This is the front housing of the manipulator's elbow, 12 a year. It carries the reducer, closes the oil in at up to 0.55 bar over the sea, and ends the swing at 180°.

Axial positions run rearward from the output's face:
- output, 40 mm across, with a 40 × 52 × 7 lip seal
- arm plate on that face; its 8 mm pin, at radius 36, stands in by 7.5
- reducer: pilot 72, from 12 to 40, then a flange with eight M5 screws on an 82 circle
- can: starts at 22, 102 outside, bore 94, opened to 95.2 over its first 9 mm; four M4 screws at 28, midway between pairs of reducer screws; 2 mm O-ring cord

A clamp ring of 102 bore slides on from the rear and needs a shoulder at 22. Peak torque is 92 N m.

Seal, reducer and can must share one axis, so one turned piece carries all three seats. It's 6061, hard anodised for the sea, turned in two chuckings.

The front face lies at 2, clear of the arm plate. A groove in it, 9 wide and 6 deep, takes the stop pin over 180°. At 92 N m the pin presses with 92 / 0.036 = 2.6 kN on 8 × 5.5 mm, or 58 MPa. Behind the groove 3.5 mm of metal keep the oil in, enough for half a bar.

A 106 mm rim stands 2 mm proud of the can as the ring's shoulder. The spigot first fills the can's wide mouth, where the four M4 threads are; the O-ring's groove follows at 33.5, beyond the screw holes. Those screws share the torque at about 480 N each. The eight M5 threads for the reducer are 13.5 deep.

CAD program (FreeCAD, mm):

```python
"""Small joint nose."""

import math
import FreeCAD as App
import Part
from FreeCAD import Vector

SPIGOT_PLAY = 0.06
SPIGOT_L = 18
SPIGOT_SCREW = 6
GLAND_AT, GLAND_W, GLAND_DEPTH = 11.5, 2.8, 1.55  # groove that squeezes a 2 mm cord by 22 %
RELIEF = 1.2
RELIEF_L = 9
SEAL_W = 7
JOINT_WALL = 4
JOINT_NOSE_Z = 2
JOINT_RIM = 2
REDUCER_Z = 12
STOP_DEPTH = 6
STOP_PLAY = 0.5


class Reducer:
    def __init__(self, pilot, pilot_l, pcd, bolt):
        self.pilot, self.pilot_l, self.pcd, self.bolt = pilot, pilot_l, pcd, bolt


class JointSize:
    """All sizes of a joint, from those of its can and reducer. swing: degrees between its stops."""

    def __init__(self, can, output, reducer, swing, stop_d, stop_r):
        self.can, self.output, self.reducer = can, output, reducer
        self.swing, self.stop_d, self.stop_r = swing, stop_d, stop_r
        self.bore, self.seal = can - 2 * JOINT_WALL, output + 12
        self.bolt_holes = circle(reducer.pcd, 8, 22.5)
        self.flange_z = REDUCER_Z + reducer.pilot_l
        self.tube_z = self.flange_z - SPIGOT_L


def circle(diameter, count, start=0):
    angles = [math.radians(start + 360 * k / count) for k in range(count)]
    return [(diameter / 2 * math.cos(a), diameter / 2 * math.sin(a)) for a in angles]


SIZE_20 = Reducer(pilot=72, pilot_l=28, pcd=82, bolt=5)
SMALL = JointSize(can=102, output=40, reducer=SIZE_20, swing=180, stop_d=8, stop_r=36)  # elbow
PITCH = {4: 0.7, 5: 0.8}
UP = Vector(0, 0, 1)


def half_section(corners):
    """A face to revolve about z, through corners (r, z); a third number chamfers the corner."""
    points = []
    for k, (r, z, *chamfer) in enumerate(corners):
        corner = Vector(r, 0, z)
        if chamfer:
            for beside in (corners[k - 1], corners[(k + 1) % len(corners)]):
                along = (Vector(beside[0], 0, beside[1]) - corner).normalize()
                points.append(corner + along * chamfer[0])
        else:
            points.append(corner)
    return Part.Face(Part.makePolygon(points + points[:1]))


def spigot(bore, shoulder, way, length=SPIGOT_L, gland=GLAND_AT):
    """Corners of a spigot with its O-ring groove, from the shoulder to the tip."""
    r, root = (bore - SPIGOT_PLAY) / 2, bore / 2 - GLAND_DEPTH
    near, far = shoulder + way * gland, shoulder + way * (gland + GLAND_W)
    return [(r, shoulder), (r, near), (root, near), (root, far), (r, far), (r, shoulder + way * length, 0.8)]


def stepped_spigot(bore, shoulder, way):
    """The same with a collar for radial screws, which fills the relief of its bore."""
    collar, ((r, _), *rest) = (bore + RELIEF) / 2 - 0.05, spigot(bore, shoulder, way)
    return [(collar, shoulder), (collar, shoulder + way * RELIEF_L), (r, shoulder + way * RELIEF_L), *rest]


def seats(points, z, way=UP):
    """Places, each a point and the direction out of the work."""
    return [(Vector(x, y, z), way) for x, y in points]


def radial(diameter, z, count=3, start=0):
    return [(Vector(x, y, z), Vector(x, y, 0)) for x, y in circle(diameter, count, start)]


def drill(part, places, diameter, depth):
    return part.cut([Part.makeCylinder(diameter / 2, depth, point, way * -1) for point, way in places])


def tap(part, places, size, depth):
    """A blind thread, with its core hole running on."""
    part = drill(part, places, size, depth)
    return drill(part, places, size - PITCH[size], depth + 2.5 * PITCH[size])


def can_screws(size, diameter):
    """Those of the nose carry the joint's torque."""
    return radial(diameter, size.tube_z + SPIGOT_SCREW, 4, 45)


def stop_groove(size):
    """The output plate's stop pin runs in it, and meets its ends at the ends of the swing."""
    half = size.swing / 2 - math.degrees(STOP_PLAY / size.stop_r)
    r = size.stop_d / 2 + STOP_PLAY
    inner, outer = Vector(size.stop_r - r, 0, 0), Vector(size.stop_r + r, 0, 0)
    start, end = App.Rotation(UP, -half), App.Rotation(UP, half)
    arcs = [
        Part.Arc(start.multVec(outer), outer, end.multVec(outer)),
        Part.Arc(end.multVec(outer), end.multVec(Vector(size.stop_r, r, 0)), end.multVec(inner)),
        Part.Arc(end.multVec(inner), inner, start.multVec(inner)),
        Part.Arc(start.multVec(inner), start.multVec(Vector(size.stop_r, -r, 0)), start.multVec(outer)),
    ]
    return Part.Face(Part.Wire([arc.toShape() for arc in arcs]))


size = SMALL

face, rim, seal, way, pilot = size.stop_r + size.stop_d / 2 + 4, size.can / 2 + JOINT_RIM, size.seal / 2, size.output / 2 + 1, size.reducer.pilot / 2
seal_end, floor = JOINT_NOSE_Z + SEAL_W + 0.5, REDUCER_Z - 0.5
nose = half_section([(seal, JOINT_NOSE_Z, 0.5), (face, JOINT_NOSE_Z, 1), (face, size.tube_z - 7), (rim, size.tube_z - 3), (rim, size.tube_z),
                     *stepped_spigot(size.bore, size.tube_z, 1), (pilot, size.flange_z, 0.5), (pilot, floor), (way, floor), (way, seal_end), (seal, seal_end)]).revolve(Vector(0, 0, 0), UP, 360)
nose = nose.cut(stop_groove(size).extrude(UP * (JOINT_NOSE_Z + STOP_DEPTH)))
nose = tap(nose, can_screws(size, size.bore + RELIEF), 4, 8)
nose = tap(nose, seats(size.bolt_holes, size.flange_z), size.reducer.bolt, 13.5)

result = nose.removeSplitter()
Part.show(result)
```
